Two large eyes are wanted for the off-white face of a stage spider. They should be glossy black and bulge enough to catch a lamp from either side, since they are what the audience sees first.

Each sits in a round, flat-bottomed socket in the painted head, 13.4 mm across. Take the rim plane as datum: the socket's floor lies 1.8 mm behind it. From about 0.4 mm behind that plane a bevel opens outward from the socket's edge, so the eye's edge is in full view. No load acts on the eye beyond a child's fingertip, and it is used indoors.

The eye has to shine, and a printed dome would show its layers. Black acrylic polishes to a gloss, and as the shape is round it can be turned from rod and polished.

A short cylindrical land, 13 mm across and 1.8 mm long, fills the socket down to its floor. It leaves 0.2 mm all round, enough for glue and for paint at the socket's edge. The flat back sets the depth, which puts the visible edge at the rim plane.

From there a dome rises 4.5 mm. Its radius is (6.5² + 4.5²) / (2 x 4.5) = 6.9 mm, so at its edge the surface faces nearly 70° aside, and some part of it catches a lamp from either side. The eye is solid and has no other features.

The part in CadQuery (millimetres):

```python
"""Large eye."""

import cadquery as cq

LARGE_EYE = 13
LARGE_EYE_DOME = 4.5
EYE_LAND = 1.8


def dome_radius(size, dome):
    return (size**2 / 4 + dome**2) / (2 * dome)


size = LARGE_EYE
dome = LARGE_EYE_DOME
radius = dome_radius(size, dome)

ball = cq.Workplane("XY").sphere(radius).translate((0, 0, dome - radius))

eye = (
    cq.Workplane("XY")
    .workplane(offset=-EYE_LAND)
    .circle(size / 2)
    .extrude(EYE_LAND + dome)
    .intersect(ball)
)

result = eye
```
